When a robot joint loses power, a spring pushes this part out of an aluminium bulkhead and into the path of a spoked steel wheel, which then pushes it sideways with 69 N. The bulkhead is 5.5 mm thick with a 4.02 mm hole through it, closed at the front by a steel sheet; from its rear face, the tip stands out 1.5 mm when held back and 3.1 mm when released, and the wheel lies between 1.9 and 3.4 mm. The spring is 2.2 mm thick, rests on the sheet, is 5.2 mm long with the tip held back and pushes with only about 0.2 N, against a 1.5 mm release pin that presses on the tip 1 mm off centre. It works dry, at every stop; 4,000 a year.

The spring is weak, so nothing may jam. A plain round bolt, 3.97 mm in diameter, slides with 0.05 mm of play and needs no guide against turning.

There is no length for the spring behind the bolt, so it goes inside, in a 2.4 mm bore. The bolt is 6.8 mm long: held back, it stays 0.2 mm clear of the sheet, and released, it still has 3.7 mm in the bulkhead. The bore stops 1.8 mm from the tip, so the 1.2 mm that the wheel strikes is solid.

The wheel pushes about 2.5 mm outside the bulkhead. That bends the hollow section at the hole's mouth with 69 × 2.5 = 172 N mm, or about 32 MPa. Wear matters more than strength, so the bolt is turned from O1 tool steel, hardened to 52 HRC and ground outside. It gets no oil, which could creep onto the brake's dry linings; in the closed housing bare steel will do.

The part in build123d (millimetres):

```python
"""Brake bolt. Slides in the bulkhead, which takes the wheel's whole load; it is round, and free to turn. Its spring lies inside it. z = 0 is its tip."""

from build123d import *

SLIP = 0.03
BULKHEAD = 5.5
BOLT = 4
BOLT_LENGTH = 6.8
BRAKE_SPRING = (2.2, 5.2)
CLUTCH_FLANGE = 1
LINING = 0.5
BOLT_TIP = CLUTCH_FLANGE + LINING  # behind the bulkhead, when pushed back


def profile(*corners, plane=Plane.XY):
    """Half the section of a round piece about the plane's z: corners are (diameter, z) or (diameter, z, chamfer)."""
    spots, points = [Vector(c[0] / 2, 0, c[1]) for c in corners], []
    for k, (corner, p) in enumerate(zip(corners, spots)):
        points += [p + (q - p).normalized() * corner[2] for q in (spots[k - 1], spots[(k + 1) % len(spots)])] if len(corner) > 2 else [p]
    return plane * Face(Wire.make_polygon(points))


bore, floor = BRAKE_SPRING[0] + 0.2, BOLT_TIP + BULKHEAD - BRAKE_SPRING[1]
with BuildPart() as p:
    revolve(profile((0, 0), (BOLT - SLIP, 0, 0.1), (BOLT - SLIP, BOLT_LENGTH, 0.2), (bore, BOLT_LENGTH), (bore, floor), (0, floor)))

result = p.part
```
